- Job: tie two lift shelves of a warehouse robot together, and carry the rubber buffer that ends the upward swing of a wheel arm.
- Datum: the shelves' underside. They are steel plates 10 mm thick, welded into the chassis, with facing edges 280 mm apart.
- The buffer is 30 mm across and 20 mm high, with an M8 stud 10 mm long. It hangs at mid-span, its top face level with the datum.
- A motor lies above, its underside 23 mm over the datum.
- Load: ramps alone don't reach the buffer. A door sill at a ramp's end squeezes it by about 3 mm; allow 1 kN upward.
- Dry indoor use, painted with the chassis.
- 400 a year.

The gap and the buffer settle most of this piece: a flat S235 bar, 280 x 40 x 10, welded to the shelf edges at both ends. It is laser-cut with its one hole, then tapped M8.

At 10 thick it lies flush with both shelves, gives the whole stud its thread, and stays 13 under the motor. The width of 40 leaves 5 on each side of the buffer's face.

The weakest section is at the hole, where 32 of the width remain: 32 x 10² / 6 = 533 mm³. With welded ends, 1 kN at mid-span gives 1,000 x 280 / 8 = 35 N m, or 66 MPa. Even if the welds held no moment it would be 131 MPa, against a yield of 235. A folded section would be stiffer, but this load doesn't need it.

CAD program (CadQuery, mm):

```python
"""Stop bar. It ties the two shelves, and carries the buffer over a wheel carrier."""

import cadquery as cq

SHELF_X0 = 140
SHELF_T = 10
STOP_BAR_W = 40

result = (
    cq.Workplane("XY")
    .rect(2 * SHELF_X0, STOP_BAR_W)
    .circle(8 / 2)
    .extrude(SHELF_T)
)
```
